At each end of a robot's moving cable loops, the bundle has to be clamped to the nearest link. A bought M50 gland with a lock nut grips the cables; it measures 55 mm across its flats, and the nut is 5 mm thick. The link offers two M6 threads, 32 mm apart, in a flat machined face. The gland's axis must run parallel to that face, 38 mm above it and square to the line of the two threads. Design the piece between gland and link. It feels the loop's tugging at every move, in dusty and sometimes wet air, and 1200 are needed a year.

An upright eye on a flat foot does this job, so it is one strip of DC01 sheet, laser-cut and bent once. Zinc plating protects it, the cut edges included. The same piece serves every position, which suits a run of 1200.

The eye has a 50.5 mm hole for the M50 thread, inside a round end 62 mm across. This leaves a ring of 5.75 mm. The gland and its nut, 55 mm across their flats, clamp on the inner 2.25 mm of it at the flats, and on more toward their corners. The foot keeps the same 62 mm width, so the upright is as wide as the eye right down to the bend and resists the tugging over its full width.

The sheet is 1.9 mm thick with a 2 mm inside bend. The upright stands 16 mm from the line of the screws. With the 5 mm nut on its inner side, 6 mm remain to the M6 heads.

The model, in build123d:

```python
"""Cable guide."""

import math
from build123d import *

def facing(origin, normal):
    """The plane through a point, square to the given normal."""
    return Plane(origin, x_dir=(0, 1, 0) if abs(Vector(normal).X) > 0.5 else Vector(1, 0, 0) - Vector(normal) * Vector(normal).X, z_dir=normal)


FAR = (0, 1, 0)
CLEAR = {3: 3.4, 4: 4.5, 5: 5.5, 6: 6.6, 8: 9, 10: 11, 12: 13.5}
GUIDE_SPOTS = [(-16, 0), (16, 0)]
GUIDE_T, GUIDE_BEND, GUIDE_WIDTH, GUIDE_FOOT, GUIDE_EYE, GUIDE_HEIGHT = 1.9, 2, 62, (-8, 16), 50.5, 38


def outline(points):
    """A face through (u, v) points; a third number rounds that corner."""
    spots, marks = [Vector(p[0], p[1]) for p in points], []
    for k, p in enumerate(points):
        here = spots[k]
        if len(p) < 3 or not p[2]:
            marks.append((here, None, here))
            continue
        back, on = (spots[k - 1] - here).normalized(), (spots[(k + 1) % len(spots)] - here).normalized()
        half = math.radians(back.get_angle(on)) / 2
        marks.append((here + back * (p[2] / math.tan(half)), here + (back + on).normalized() * (p[2] / math.sin(half) - p[2]), here + on * (p[2] / math.tan(half))))
    edges = []
    for (first, middle, last), following in zip(marks, marks[1:] + marks[:1]):
        if middle is not None:
            edges.append(Edge.make_three_point_arc(first, middle, last))
        if (following[0] - last).length > 1e-6:
            edges.append(Edge.make_line(last, following[0]))
    return Face(Wire(edges))


def disc(d, at=(0, 0)):
    return Pos(*at) * Face(Wire.make_circle(d / 2))


def pad(shape, low, high, at=Plane.XY, mode=Mode.ADD):
    """Extrudes a flat shape from low to high along the plane's normal."""
    return extrude([at.offset(low) * s for s in (shape if isinstance(shape, list) else [shape])], high - low, dir=at.z_dir, mode=mode)


GUIDE_EYE_AT = facing((0, GUIDE_FOOT[1], GUIDE_HEIGHT), FAR)

(toe, heel), t, half = GUIDE_FOOT, GUIDE_T, GUIDE_WIDTH / 2
with BuildPart() as guide:
    pad(outline([(toe, 0), (heel + t, 0, GUIDE_BEND + t), (heel + t, GUIDE_HEIGHT), (heel, GUIDE_HEIGHT), (heel, t, GUIDE_BEND), (toe, t)]), -half, half, Plane.YZ)
    pad(disc(GUIDE_WIDTH), 0, t, GUIDE_EYE_AT)
    pad(disc(GUIDE_EYE), 0, t, GUIDE_EYE_AT, Mode.SUBTRACT)
    pad([disc(CLEAR[6], spot) for spot in GUIDE_SPOTS], 0, t, mode=Mode.SUBTRACT)

result = guide.part
```
